Ground spice leaves a mill through this part, which also forms the foot it stands on. Heights count from the table. Two bosses, 5.4 mm across, end at 23.5, opposite each other on a 20 mm radius, and take 2.2 × 9.5 screws with 4.2 mm heads, driven from below. At the same height lies the flange of a burr holder, which must be held up against up to 100 N; its cup, 33.2 mm across, hangs down through the middle. A steel sleeve surrounds the part: its lower end is at 1.1, nearly 54 mm across with a 49.4 mm opening and its outer edge rounded to a 1.5 mm radius, and needs support and cover against knocks. Fingers reach a 19 mm knob in the centre. Indoors, dry, food-safe; 100,000 a year.

The chute, the foot and the clamping deck are one ABS moulding, tough enough for a foot that is set down on tables. Walls and deck are 1.5 mm thick.

The deck lies flat on the bosses' ends and under the holder's flange, so two screws through 2.6 mm holes clamp both. Its 34 mm opening clears the cup by 0.4 mm all round. The chute is 48.6 mm across at the foot and slips through the sleeve's opening, tapering 0.6° a side for the mould.

The foot rim is 54.5 mm across. The sleeve stands on a bed 1.1 mm up, behind a lip 0.4 higher that covers its edge. The wide chute leaves room for fingers, but its wall passes only 2.5 mm from the screws' axes, so they need a slim, plain bit.

CAD program (CadQuery, mm):

```python
"""Liner. Foot rim."""

from math import radians, tan
import cadquery as cq

DRAFT, PLAY = 1, 0.15  # degrees; room a side where pieces only slip together
SEAT_Z = 29
COLLAR_H = 3.5
SCREWS = 2
SCREW_R = 20
SCREW_HOLE = 2.6
WALL = 1.8
SOCKET_R = 16.7
CLAMP_GAP = 0.2
CHUTE_R, CHUTE_T, FOOT_BED = 24.3, 1.5, 1.1  # the sleeve stands on a bed behind the rim and backs it against knocks
FOOT_R, FOOT_H = 27.25, 1.5
DECK_Z = SEAT_Z - COLLAR_H - CLAMP_GAP - WALL


def lean(height, angle=DRAFT):
    """How far a drafted wall moves aside over its height."""
    return height * tan(radians(angle))


def round_corners(sketch, radius, *points):
    """Fillet the corners of a sketch that lie nearest to the points."""
    for point in points:
        sketch.vertices(cq.selectors.NearestToPointSelector((*point, 0))).fillet(radius).reset()


top_r, deck_r = CHUTE_R - lean(DECK_Z, 0.6), SOCKET_R + 2 * PLAY
side = cq.Sketch().polygon([
    (CHUTE_R - CHUTE_T, 0), (FOOT_R, 0), (FOOT_R - lean(FOOT_H), FOOT_H), (FOOT_R - 0.6, FOOT_H), (FOOT_R - 1.3, FOOT_BED), (CHUTE_R, FOOT_BED),
    (top_r, DECK_Z), (deck_r, DECK_Z), (deck_r, DECK_Z - CHUTE_T), (top_r - CHUTE_T, DECK_Z - CHUTE_T), (CHUTE_R - CHUTE_T, 0),
])
round_corners(side, 1, (top_r, DECK_Z), (CHUTE_R - CHUTE_T, 0))
round_corners(side, 0.6, (deck_r, DECK_Z))
round_corners(side, 0.3, (FOOT_R, FOOT_H), (CHUTE_R, FOOT_BED), (top_r - CHUTE_T, DECK_Z - CHUTE_T))

liner = (
    cq.Workplane("XZ")
    .placeSketch(side)
    .revolve(360, (0, 0, 0), (0, 1, 0))
    .faces(">Z")
    .workplane(origin=(0, 0, DECK_Z))
    .polarArray(SCREW_R, 0, 360, SCREWS)
    .hole(SCREW_HOLE, CHUTE_T)
)

result = liner
```
